- Drives the output gear of a steering servo and turns on a fixed pin of 2.985 mm. z = 0 is the end that carries its wheel.
- Output gear: 33 teeth, module 0.7, 20 degrees, shift −0.4, z 3.7 to 9.7, centres 15.4 mm. Reduction 3 to 1; backlash 0.04 mm at most.
- Wheel: 3 mm thick, z 0.1 to 3.1. A bore of 8.8 mm enters it 1.2 mm from the far face; the rest is a star hole in the form of 11 teeth, module 0.7, shift +0.4, cut off at 8.0 mm.
- Fixed bush at z −0.1; another gear's thrust face at z 9.8.
- Stall: 0.9 N m from the wheel, 226 N on the teeth. Up to 240 rpm, greased.
- Volume: 20,000 a year.

The output mesh loads the flanks with 226 N over 6 mm, which is about 1,170 MPa at the pitch point. Only a case-hardened tooth stands that for long, so the steel is 16MnCr5.

Eleven teeth give the 3 to 1 reduction. They would be undercut below a shift of (17 − 11)/17 = 0.35, so the shift is +0.4. The root circle is then 6.5 mm and leaves 1.75 mm of wall round the 3 mm bore.

The wheel sits on the same teeth, turned down in two steps. For 1.9 mm they measure 7.9 mm and enter the star hole, which keys them. Then the tips are ground to 8.83 mm up to z 3.4, as a tight land that centres the wheel. Beyond it the teeth have their full 9.66 mm.

A length of 9.7 mm leaves 0.1 mm of end play at each end.

The part in FreeCAD (millimetres):

```python
"""Third pinion."""

import math

import FreeCAD as App
import Part
from FreeCAD import Vector

SLIP = 0.1
LEAD_IN = 0.3
PRESSURE_ANGLE = 20


class Gear:
    def __init__(self, module, teeth, shift, thinning=0.04):
        self.module = module
        self.teeth = teeth
        self.shift = shift
        self.thinning = thinning  # of each tooth: half the backlash

    @property
    def tip(self):
        return round(self.module * (self.teeth + 2 + 2 * self.shift), 3)

    @property
    def root(self):
        return round(self.module * (self.teeth - 2.5 + 2 * self.shift), 3)


PINION_3 = Gear(0.7, 11, 0.4, 0.02)
GEAR_EDGE = 0.15
END_PLAY = 0.1
PINION_3_H = 9.7
SEAT_3_D = 8.0
WHEEL_3_H = 3.0
LAND_D = 8.8
LAND_H = 1.2
LAND_GRIP = 0.03
SEATS_3 = [(SEAT_3_D - SLIP, END_PLAY + WHEEL_3_H - LAND_H), (LAND_D + LAND_GRIP, END_PLAY + WHEEL_3_H + LEAD_IN)]
THRUST_D = 4.5
PIN_BORE = 3.0


def polar(r, degrees, z=0.0):
    return Vector(r * math.cos(math.radians(degrees)), r * math.sin(math.radians(degrees)), z)


def half_section(*points):
    """A closed (radius, z) outline, to be revolved about Z."""
    # On the -X side, where an odd number of teeth leaves a gap: the seam then crosses no tooth
    corners = [Vector(-r, 0, z) for r, z in points]
    return Part.Face(Part.makePolygon(corners + corners[:1]))


def star(gear, outside, z=0.0):
    """The outline of involute teeth that end at that diameter. A tooth stands on +X."""
    angle, pitch_r, step = math.radians(PRESSURE_ANGLE), gear.module * gear.teeth / 2, 360 / gear.teeth
    base_r, root_r, tip_r = pitch_r * math.cos(angle), gear.root / 2, outside / 2
    involute = lambda a: math.tan(a) - a
    at_base = (math.pi / 2 + 2 * gear.shift * math.tan(angle) - gear.thinning / gear.module) / gear.teeth + involute(angle)
    half = lambda r: math.degrees(at_base - involute(math.acos(min(base_r / r, 1))))
    start_r = max(base_r, root_r)
    radii = [start_r + (tip_r - start_r) * share for share in (0, 0.12, 0.35, 0.65, 1)]

    rising, falling = Part.BSplineCurve(), Part.BSplineCurve()
    rising.interpolate([polar(r, -half(r), z) for r in radii])
    falling.interpolate([polar(r, half(r), z) for r in reversed(radii)])
    tip = Part.Arc(polar(tip_r, -half(tip_r), z), polar(tip_r, 0, z), polar(tip_r, half(tip_r), z))
    tooth = [rising.toShape(), tip.toShape(), falling.toShape()]
    if root_r < base_r:
        foot = Part.makeLine(polar(root_r, -half(base_r), z), polar(base_r, -half(base_r), z))
        tooth = [foot, *tooth, Part.makeLine(polar(base_r, half(base_r), z), polar(root_r, half(base_r), z))]
    tooth.append(Part.Arc(polar(root_r, half(start_r), z), polar(root_r, step / 2, z), polar(root_r, step - half(start_r), z)).toShape())

    rim = [edge.rotated(Vector(0, 0, 0), Vector(0, 0, 1), k * step) for k in range(gear.teeth) for edge in tooth]
    return Part.Face(Part.Wire(rim))


def pinion_profile(gear, height, seats, hub=0.0):
    """A pinion's outside as (radius, z), from the end that takes the wheel at z = 0. hub: the height of a plain thrust face on the other end."""
    tip_r, teeth_top, start, steps = gear.tip / 2, height - hub, 0, []
    for d, end in seats:
        steps += [(d / 2 - GEAR_EDGE, start), (d / 2, start + GEAR_EDGE), (d / 2, end)]
        start = end
    thrust = [(THRUST_D / 2, teeth_top), (THRUST_D / 2, height - 0.1), (THRUST_D / 2 - 0.1, height)] if hub else []
    return [*steps, (tip_r, start), (tip_r, teeth_top - GEAR_EDGE), (tip_r - GEAR_EDGE, teeth_top), *thrust]


gear = PINION_3
height = PINION_3_H
seats = SEATS_3
hub = 0.0
close_in = 0.0

r = (PIN_BORE + close_in) / 2
section = half_section(*pinion_profile(gear, height, seats, hub), (r + GEAR_EDGE, height), (r, height - GEAR_EDGE), (r, GEAR_EDGE), (r + GEAR_EDGE, 0))
blank = section.revolve(Vector(0, 0, 0), Vector(0, 0, 1), 360)
teeth = star(gear, gear.tip + 0.04, -1).extrude(Vector(0, 0, height + 2))

result = blank.common(teeth)
Part.show(result)
```
